- Surroundings: a surgical forceps held by strong magnets, which put up to 90 mT across this part.
- Job: enclose a rotation sensor behind an 8 mm motor, and keep that field from upsetting it. The sensor reads 32 mT from its own magnet.
- Datum: the motor's rear face. A plastic spigot, 6.4 mm across, stands 0.8 mm out of it.
- The sensor's magnet, 3 mm across, spins from 1.0 to 2.0 mm behind the datum.
- A round board, 7.0 mm across and 0.8 mm thick, must rest with its front 4.1 mm behind the datum.
- A cap closes the rear. Its ring, 7.17 mm outside and 1.0 mm long, presses on the board.
- The instrument leaves 10 mm of width.
- 30 a year, sterilised cold.

The sensor needs a screen as well as a cover, so the sleeve is stainless 430, which is soft magnetic and resists rust. It is turned from annealed bar.

Outside it continues the motor's 8 mm. The 6.5 mm bore slips over the plastic spigot with 0.1 mm for adhesive and leaves a wall of 0.75 mm. A 90 mT cross field puts 90 × 8/0.75 = 960 mT in that wall, which the steel can carry. Under 3 mT should reach the inside.

From 4.1 mm back the bore widens to 7.2 mm. The step gives the board a ledge 0.25 mm wide. This seat is 1.8 mm deep, for the board and the cap's ring, and has a 0.16 mm chamfer at its mouth.

There the wall is only 0.4 mm, and the same sum gives 1.8 T, more than this steel carries. The cap's ring, of the same steel, backs it up behind the board, but not beside the board's edge, so the screening there has to be tested.

CAD program (CadQuery, mm):

```python
"""Encoder housing. A sleeve on the motor's brush cap, with a shoulder for the board.
The motor's rear face, the brief's datum, lies at z = -12.4; what is behind it lies further toward -z.

Soft magnetic: with its cap and the motor's can it screens the Hall latch from the forceps' anchoring magnets.
A cross field of 90 mT puts 1 T in its 0.75 mm wall, and should leave under 3 mT inside that, beside the code magnet's 32.
Round the board the wall is only 0.4 mm, and the screening there has to be tested."""

import cadquery as cq

LEAD_IN = 0.08
MOTOR_D = 8
CAN_END = -12
BRUSH_CAP_RIM = 0.4
MOTOR_END = CAN_END - BRUSH_CAP_RIM
BOARD_FRONT = -16.5
ENCODER_SEAT_D, ENCODER_BORE, ENCODER_END = 7.2, 6.5, -18.3

housing = (
    cq.Workplane("XY", origin=(0, 0, ENCODER_END))
    .circle(MOTOR_D / 2)
    .circle(ENCODER_BORE / 2)
    .extrude(MOTOR_END - ENCODER_END)
)
seat = (
    cq.Workplane("XY", origin=(0, 0, ENCODER_END))
    .circle(ENCODER_SEAT_D / 2)
    .extrude(BOARD_FRONT - ENCODER_END)
)
housing = (
    housing.cut(seat)
    .faces("<Z")
    .edges(cq.selectors.RadiusNthSelector(0))
    .chamfer(2 * LEAD_IN)
)

result = housing
```
